Please design the end cap of a robot joint's motor. It also carries the drive board. Heights are from the joint's middle; the board is on the minus side.

- Motor housing: ends at -35, 62 mm outside, 48 mm bore. Six M3 screws on a 54 mm circle go in from the board's side.
- Windings: between 35 and 46 mm diameter, down to -33.5.
- Rear rotor bearing: 21 mm, from -31 to -36. It must float on a wave spring that is 0.8 mm high when fitted and gives 20 N.
- Magnet ring on the shaft: 17 mm, from -36.5 to -38.5, read from the board.
- Board: 48 mm, face at -40, held by three M2 screws on a 41 mm circle. Its hot transistors press on this part through a soft pad, 2.5 mm thick, to be squeezed by a fifth.

The opening for assembly is 69.5 mm. Six a year; ambient air up to 45 C.

The cap has to centre a bearing and draw heat from the board, and aluminium 6061 does both. It is turned, then milled and drilled.

A 47.99 mm pilot, 1 mm high, centres it in the housing's bore and stays 0.5 mm off the windings. Inside them a 24 mm boss carries the bearing seat. The seat is 0.8 mm deeper than the bearing, which is the wave spring's room. Its floor is a lip with an 18.5 mm bore, so the magnet ring passes with 0.75 mm all round.

The flange is 3 mm thick, which sinks the six M3 heads flush and leaves 1.3 mm of metal under them.

The board stands on three posts, 2 mm high. They are what is left of a turned ridge after an 8 mm cutter has cleared the arcs between them. That height squeezes the 2.5 mm pad to 2 mm, and the flat face beside the posts takes the heat. The M2 threads run through post, flange and pilot, 6 mm in all.

CAD program (build123d, mm):

```python
"""Large motor cap."""

import math
from collections import namedtuple
from build123d import *

Size = namedtuple("Size", "name seat waist collar body band spigot lap race ring spline spline_w gear_l cup wave_w boss boss_circle boss_screw boss_screws spline_circle stator air screws first spokes spoke window ratio rated peak speed")
LARGE = Size("Large", seat=74.5, waist=64, collar=81, body=84, band=26, spigot=78, lap=10, race=(40, 51), ring=54, spline=60, spline_w=5, gear_l=12.5, cup=44, wave_w=5, boss=27, boss_circle=19.5, boss_screw=4, boss_screws=6,
             spline_circle=54, stator=48, air=34, screws=6, first=30, spokes=45, spoke=4, window=7, ratio=160, rated=16, peak=37, speed=36)
BALL_OD = 21
BALL_W = 5
BALL_LIP = 18.5
SPRING_ROOM = 0.8
BOSS_D = 24
REAR_BALL_Z = -36
MOTOR_END = -35
CAP_END = -38
DRIVE_Z = -40
DRIVE_CIRCLE = 41
THROUGH_FIRST = 30
sin, cos, tan = (lambda a, f=f: f(math.radians(a)) for f in (math.sin, math.cos, math.tan))


def polar(r, angle, z=0):
    return (r * cos(angle), r * sin(angle), z)


def ring_angles(count, first=0):
    return [first + 360 * k / count for k in range(count)]


def facing(at, way):
    """The place of a screw, nut or hole whose own z points that way."""
    return Plane(at, z_dir=way).location


def eased(points):
    """Corners (diameter, z) of a turned contour; a third number chamfers that corner, and at either end the face beside it."""
    out = []
    for k, (d, z, *c) in enumerate(points):
        if not c:
            out.append((d, z))
            continue
        near = [points[j][:2] if 0 <= j < len(points) else (d - math.copysign(9, c[0]), z) for j in (k - 1, k + 1)]
        for nd, nz in near:
            run = math.hypot((nd - d) / 2, nz - z)
            out.append((round(d + (nd - d) * abs(c[0]) / run, 3), round(z + (nz - z) * abs(c[0]) / run, 3)))
    return out


def half_section(outside, inside=None):
    """The sketch of a turned piece. Both contours run from top to bottom; a bore's end chamfers are negative."""
    inside = inside or [(0, outside[0][1]), (0, outside[-1][1])]
    points = list(dict.fromkeys(eased(outside) + eased(inside)[::-1]))
    return Face(Wire.make_polygon([(d / 2, 0, z) for d, z in points]))


def turned(outside, inside=None):
    return Solid.revolve(half_section(outside, inside), 360, Axis.Z)


def sunk(d, depth):
    """A clearance hole along -z for an ISO 10642 head that ends at z = 0."""
    head, hole = 2.24 * d, d + 0.4
    return turned([(head + 2, 1), (hole, (hole - head) / 2), (hole, -depth)])


def arc_slot(radius, width, start, end, z=0):
    """What a cutter of that width leaves along an arc."""
    mid, cap = (start + end) / 2, lambda a, way: Vector(polar(radius, a, z)) + Vector(polar(width / 2, a + 90 * way))
    out, into = radius + width / 2, radius - width / 2
    return Face(Wire([Edge.make_three_point_arc(*(polar(out, a, z) for a in (start, mid, end))), Edge.make_three_point_arc(polar(out, end, z), cap(end, 1), polar(into, end, z)),
                      Edge.make_three_point_arc(*(polar(into, a, z) for a in (end, mid, start))), Edge.make_three_point_arc(polar(into, start, z), cap(start, -1), polar(out, start, z))]))


def arcs_between(angles, radius, cutter, land):
    """Arcs of a cutter that leave a land of that width at each angle."""
    gap = math.degrees(math.asin((cutter + land) / 2 / radius))
    return [(a + gap, a + 360 / len(angles) - gap) for a in angles]


THROUGH_ANGLES = ring_angles(6, THROUGH_FIRST)
DRIVE_ANGLES = ring_angles(3)
PILOT_FIT = 0.01
BALL_SEAT = BALL_OD + PILOT_FIT
POST_LAND = 4.5


def post_cuts(angles, circle, cutter, land, z, height):
    """What is milled off a turned ridge to leave posts for a board."""
    return [Solid.extrude(arc_slot(circle / 2, cutter, *arc, z), (0, 0, height)) for arc in arcs_between(angles, circle / 2, cutter, land)]


DRIVE_POSTS, CAP_CUTTER = (36, 46), 8


def motor_cap_contours(s):
    pilot, top, floor = s.stator - PILOT_FIT, REAR_BALL_Z + BALL_W, REAR_BALL_Z - SPRING_ROOM
    return ([(BOSS_D, top, 0.3), (BOSS_D, MOTOR_END + 1), (pilot, MOTOR_END + 1, 0.3), (pilot, MOTOR_END), (s.spline + 2, MOTOR_END), (s.spline + 2, CAP_END, 0.2), (DRIVE_POSTS[1], CAP_END), (DRIVE_POSTS[1], DRIVE_Z)],
            [(BALL_SEAT, top, -0.3), (BALL_SEAT, floor), (BALL_LIP, floor), (BALL_LIP, CAP_END), (DRIVE_POSTS[0], CAP_END), (DRIVE_POSTS[0], DRIVE_Z)])


s = LARGE

with BuildPart() as piece:
    revolve(half_section(*motor_cap_contours(s)), Axis.Z)
    add(post_cuts(DRIVE_ANGLES, DRIVE_CIRCLE, CAP_CUTTER, POST_LAND, DRIVE_Z, CAP_END - DRIVE_Z), mode=Mode.SUBTRACT)
    add([facing(polar(s.spline_circle / 2, a, CAP_END), (0, 0, -1)) * sunk(3, 5) for a in THROUGH_ANGLES], mode=Mode.SUBTRACT)
    with PolarLocations(DRIVE_CIRCLE / 2, 3):
        Hole(1)

result = piece.part
```
